- Moves up and down with a nut and sets where a button's carriage and a clutch plate come to rest.
- Datum: the plane where the carriage's rubber damper lands from below; Z up, X backward.
- Nut: brass, knurled, 12 mm across, Z 1.5 to 10.7. It must neither turn nor pull out. A 6 mm shaft passes through.
- The plate's top face must rest squarely at Z −11.5. The plate is 14 mm wide at the axis; the carriage between fills Y ±4.5.
- Two fixed cheeks, inner faces at Y ±7.2, X 5 to 13, keep the nut from turning.
- Travel is 0.3 mm up and 4.9 mm down, where ledges at X 7 to 11, beyond Y ±5.7, stop it. Misuse presses it there with 300 N and 0.5 N·m.
- Room: 8.4 mm radius in front, X 14 behind.
- 10,000 a year.

This part fixes the dose, so it must not creep or flex. I use glass-filled PBT and mould it straight over the nut, whose knurl keys into the plastic. The cup round it has about 1.6 mm of wall and holds the lower 5.5 mm of the nut. Its floor, 1.5 mm thick, takes the damper and has a 6.2 mm hole for the shaft.

Two wings reach back to X 12 and slide between the cheeks with 0.2 mm on each side, which stops rotation. Their undersides land on the ledges. Each is 2.3 mm wide and 6.5 mm deep. With 150 N about 4 mm from the cup, bending is near 40 MPa. The 0.5 N·m also presses the end of one wing against its cheek, 12 mm from the axis, with 42 N. That is 7 mm from the cup and adds about 50 MPa sideways. The worst corner so sees near 90 MPa; this material breaks at about 130 MPa, so the wing holds, but without much to spare.

Two legs run down 11.5 mm beside the carriage, 0.2 mm clear of it. Each is 4 mm long in X, so the plate rests on two short pads and is squared, not just stopped.

The model, in CadQuery:

```python
"""Release link."""

import cadquery as cq

DRAFT = 0.55
PLAY = 0.2
OVERRUN = 0.3  # of the nut past both ends of the scale
CHEEK_X = 9
CHEEK_IN = 7.2
LOWER = (250.5, 253.5)
SHAFT_D = 6
HUB_HALF = 4.5
PLATE_Z = 225.5
PLATE_T = 2.5
STOP_Z, NUT_Z, NUT_D = 239.5, 241, 12
NUT_L = LOWER[0] - OVERRUN - NUT_Z

floor, leg = NUT_Z - STOP_Z, STOP_Z - PLATE_Z - PLATE_T
inner, outer = HUB_HALF + PLAY, CHEEK_IN - PLAY

# room for the nut
pocket = (
    cq.Workplane("XY", origin=(0, 0, floor))
    .circle(NUT_D / 2)
    .extrude(NUT_L)
    .faces("<Z")
    .chamfer(0.4)
)

# wings between the cheeks
wings = (
    cq.Workplane("XY")
    .center((CHEEK_X + 3) / 2, 0)
    .rarray(1, inner + outer, 1, 2)
    .rect(CHEEK_X + 3, outer - inner)
    .extrude(6.5, taper=DRAFT)
)

# legs that square the plate
legs = (
    cq.Workplane("XY")
    .rarray(1, inner + outer, 1, 2)
    .rect(4, outer - inner)
    .extrude(-leg, taper=DRAFT)
)

link = (
    cq.Workplane("XZ")
    .polyline([(0, 0), (7.65, 0), (7.5, floor + 5.5), (0, floor + 5.5)])
    .close()
    .revolve(360, (0, 0), (0, 1))
    .union(wings)
    .union(legs)
    .cut(pocket)
    .faces(">Z")
    .workplane(origin=(0, 0, 0))
    .hole(SHAFT_D + PLAY)
)

result = link
```
